Design the left side of a circuit breaker's steel frame, 1,500 a year, for indoor use. Places are mm rearward/up from the truck's datum.

- A folded plate wraps it. Its inner faces run 404/55, 404/115, 219/115, 174/280.5, 174/495, 6/495; bends are 5 inside, 9 outside.
- A 16 mm rocker shaft bears at 235/89. The nearest rocker presses with 4.7 kN, of which 28/110, or 1.2 kN, falls here.
- Shafts enter from outside: 12 mm at 44/262, 16 at 130/249 and 150/287, 8 at 102/417.
- A pin with a 14 mm head enters at 330, between 83 and 95 up.
- A 44 mm cap closes the way to the main shaft, 147/180.
- M4 screws: board 66/257, 66/397, 146/257, 146/309, 146/397; cover 21/399; wing 100/125, 100/428.
- The board carries 220 V. A 1 mm polycarbonate sheet lies between it and the plate, from 52 to 160 rearward and 243 to 411 up.
- Bosses with 13.8 mm spigots: 282/104, 354/104.
- Hooks on both sides lift 150 kg, so 740 N here.

The plate has to close the frame's end, carry one end of the rocker shaft and let other shafts in. All of that lies in one plane, so it is a flat laser-cut blank of 4 mm S235, welded inside the folded plate and following its bends.

The rocker shaft's 1.2 kN on 16 x 4 mm is 19 MPa. That hole is cut 1 mm small and reamed to 16 through the welded frame, because welding moves the walls. The holes that shafts only pass through are 1 to 2 mm larger than the shafts.

The pin's hole is 28 mm, centred 89 up, so its head passes with the breaker open or closed. M4 threads are tapped straight into the plate, which gives almost six turns.

The 34 mm lifting hole, at 141/464, leaves 14 mm of steel above it: 740 N over 2 x 14 x 4 mm is 7 MPa. There is also a 38 mm hole at 79/325. It opens behind the live board, so the polycarbonate sheet, which covers it all round, must be in place before the board is connected. The sheet also lies across the 17 mm holes at 130/249 and 150/287, so their shafts go in before it.

CAD program (CadQuery, mm):

```python
"""Left side plate."""

from math import atan2, cos, degrees, radians, sin
import cadquery as cq


def polar(centre, radius, angle):
    return centre[0] + radius * cos(radians(angle)), centre[1] + radius * sin(radians(angle))


def heading(a, b):
    return degrees(atan2(b[1] - a[1], b[0] - a[0])) % 360


FRAME_FRONT = 6
FRAME_BOTTOM = 55
FRAME_TOP = 499
FRAME_T = 4
BACK_Y, KINK_Z, DECK_FRONT, DECK_Z, FRAME_REAR, FRAME_BEND = 178, 281, 222, 119, 408, 5
LIFT_HOLE = (141, 464)
SIDE_HOLE = (79, 325)
CAP_HOLE = 44
COVER_SIDE_SCREW = (21, 399)
WINDOW_Z = 417
WING_SCREWS = [(100, 125), (100, 428)]
RAMP_BOLTS = [(282, 104), (354, 104)]
RAMP_BOSS_HOLE = 14
POLE_Y = 330
MAIN = (147, 180)
ROCK = (235, 89)
LEVER = (150, 287)
RELEASE = (44, 262)
CATCH = (130, 249)
FLAG = (102, WINDOW_Z)
PIVOT_D = 16
FLAG_D = 8
BOARD = (106, 327)
BOARD_SCREWS = [(-40, -70), (-40, 70), (40, -70), (40, 70), (40, -18)]
BOARD_HOLES = [(BOARD[0] + y, BOARD[1] + z) for y, z in BOARD_SCREWS]


def beside(line, t):
    """The line that runs t to the left of this one."""
    ways = [heading(a, b) for a, b in zip(line, line[1:])]
    turns = [0, *[(b - a + 180) % 360 - 180 for a, b in zip(ways, ways[1:])], 0]
    return [polar(p, t / cos(radians(turn / 2)), way + turn / 2 + 90) for p, way, turn in zip(line, ways[:1] + ways, turns)]


BACK_LINE = [(FRAME_REAR, FRAME_BOTTOM), (FRAME_REAR, DECK_Z), (DECK_FRONT, DECK_Z), (BACK_Y, KINK_Z), (BACK_Y, FRAME_TOP), (FRAME_FRONT, FRAME_TOP)]
BACK_INSIDE = beside(BACK_LINE, FRAME_T)
BEND_RADII = [FRAME_BEND, FRAME_BEND + FRAME_T, FRAME_BEND + FRAME_T, FRAME_BEND]

result = (
    cq.Workplane("YZ")
    .polyline([*BACK_INSIDE, (FRAME_FRONT, FRAME_BOTTOM)]).close()
    .pushPoints([LIFT_HOLE]).circle(34 / 2)
    .pushPoints([SIDE_HOLE]).circle(38 / 2)
    .pushPoints([MAIN]).circle(CAP_HOLE / 2)
    .pushPoints([ROCK]).circle(PIVOT_D / 2)
    .pushPoints([(POLE_Y, ROCK[1])]).circle(28 / 2)
    .pushPoints([*RAMP_BOLTS]).circle(RAMP_BOSS_HOLE / 2)
    .pushPoints([COVER_SIDE_SCREW, *WING_SCREWS]).circle(4 / 2)  # M4
    .pushPoints(BOARD_HOLES).circle(4 / 2)
    .pushPoints([RELEASE]).circle(14 / 2)
    .pushPoints([CATCH, LEVER]).circle((PIVOT_D + 1) / 2)
    .pushPoints([FLAG]).circle((FLAG_D + 1) / 2)
    .extrude(FRAME_T)
)

for (y, z), radius in zip(BACK_INSIDE[1:-1], BEND_RADII):
    result = result.edges(cq.selectors.NearestToPointSelector((FRAME_T / 2, y, z))).fillet(radius)
```
